This is the lower of two plates that hold a cargo drone's six arms and its landing legs. Datum: hub centre, x along one arm, y forward.

- Six arm roots, 60 degrees apart, stand on it. Each has M4 threads at 122 and 150 mm out, 28 mm to either side, and a 6 mm dowel at 136 mm.
- Each dowel pushes with 4.1 kN in the plate's plane at full thrust.
- Four leg sockets hang below, with M4 threads at x = ±101.3 and ±124.3, y = ±58 and ±78.
- A power board stands above on M3 posts at (±52, ±30). Its four terminals, at y = -8 and out to x = ±28.5, are wired from below, with leads that run rearward.
- Grommets for 20 mm holes sit at (74, -43), (-74, 43) and (0, 84).
- The canopy slips over the edge: its inside is twelve-sided, 161 mm from the centre at the arms and 163 mm between them. M3 screws hold it at x = -16, 4 and 24, y = ±156.
- 150 a year.

Everything here is a flat pattern of holes, so I cut it by laser from 3 mm 6061-T6 and anodise it black. The thickness comes from the dowels: 4,100 N on 6 x 3 mm is 230 MPa of bearing pressure, which the alloy takes, while 2 mm would see 340 MPa. Only the six dowel holes need to be accurate, so they are reamed to 6.03 mm; the screws get plain clearance holes.

The outline is twelve-sided, 160 mm from the centre at the arms and 162 between them. That leaves 1 mm all round for the canopy, and still 7.7 mm of metal outside the holes of the outer root screws. A window 84 by 92 mm, set toward the rear, opens the way to the terminals and lets the leads leave. Its corners have a 12 mm radius, so that they don't start cracks between the loaded roots.

CAD program (build123d, mm):

```python
"""Bottom plate."""

import math
from build123d import *

ARMS = 6
ARM_Z = 735  # height of the arm axes
CLEAR = {2.5: 2.9, 3: 3.4, 4: 4.5, 5: 5.5, 6: 6.6, 8: 8.2}


def grid(xs, ys):
    return [(x, y) for x in xs for y in ys]


def both(v):
    return (-v, v)


ROOT_AT = 112
ROOT_H = 50
ROOT_SCREWS = grid((10, 38), both(28))
ROOT_PIN_X = 24
PLATE_T = 3
HUB_BOTTOM = ARM_Z - ROOT_H / 2 - PLATE_T
BOTTOM_PLATE = (160, 162)
WINDOW, WINDOW_Y = (84, 92), -44  # way to the main terminals
HUB_WAYS, GROMMET_HOLE = [(74, -43), (-74, 43), (0, 84)], 20
PDB_POSTS = grid(both(52), both(30))
BLOCK_SCREWS = (-20, 0, 20)
BLOCK_SCREW_Y = 156
BLOCK_X = 4  # both blocks lie to one side, so that the canopy goes on nose forward only
PIN_SLIP = 6.03
LEG_LEAN = 21
LEG_Y = 68
SKID_X = 385
FOOT_D = 40
TAN = math.tan(math.radians(LEG_LEAN))


def leg_x(z):
    return SKID_X - (z - FOOT_D / 2) * TAN


SOCKET_SCREWS = grid((-20, 3), both(10))
HIGH = (Align.CENTER, Align.CENTER, Align.MAX)


def bore(d, depth):
    Cylinder(d / 2, depth, align=HIGH, mode=Mode.SUBTRACT)


def at(points, z):
    return Locations(*[(x, y, z) for x, y in points])


def outline(points, plane=Plane.XY, radius=0):
    with BuildSketch(plane) as sketch:
        with BuildLine():
            Polyline(*points, close=True)
        make_face()
        if radius:
            fillet(sketch.vertices(), radius)
    return sketch.sketch


def twelve(at_arms, between):
    """Corners of the hub's twelve-sided plan."""
    half = 2 * between - math.sqrt(3) * at_arms
    return [tuple(Vector(at_arms, y).rotate(Axis.Z, 60 * k))[:2] for k in range(ARMS) for y in both(half)]


def round_arms(points):
    return [tuple(Vector(x, y).rotate(Axis.Z, 60 * k))[:2] for k in range(ARMS) for x, y in points]


PLATE_SCREWS = round_arms([(ROOT_AT + x, y) for x, y in ROOT_SCREWS])
LEG_SCREWS = [(s * (leg_x(HUB_BOTTOM) + x), leg + y) for s in (1, -1) for leg in both(LEG_Y) for x, y in SOCKET_SCREWS]
ROOT_PINS = round_arms([(ROOT_AT + ROOT_PIN_X, 0)])
CANOPY_SCREWS = [(BLOCK_X + s * x, s * BLOCK_SCREW_Y) for s in (1, -1) for x in BLOCK_SCREWS]

with BuildPart() as plate:
    extrude(outline(twelve(*BOTTOM_PLATE), radius=6), amount=PLATE_T)
    with BuildSketch():
        with Locations((0, WINDOW_Y)):
            RectangleRounded(*WINDOW, 12)
    extrude(amount=PLATE_T, mode=Mode.SUBTRACT)
    for holes, d in ((PLATE_SCREWS + LEG_SCREWS, CLEAR[4]), (ROOT_PINS, PIN_SLIP), (PDB_POSTS + CANOPY_SCREWS, CLEAR[3]), (HUB_WAYS, GROMMET_HOLE)):
        with at(holes, PLATE_T):
            bore(d, PLATE_T)

result = plate.part
```
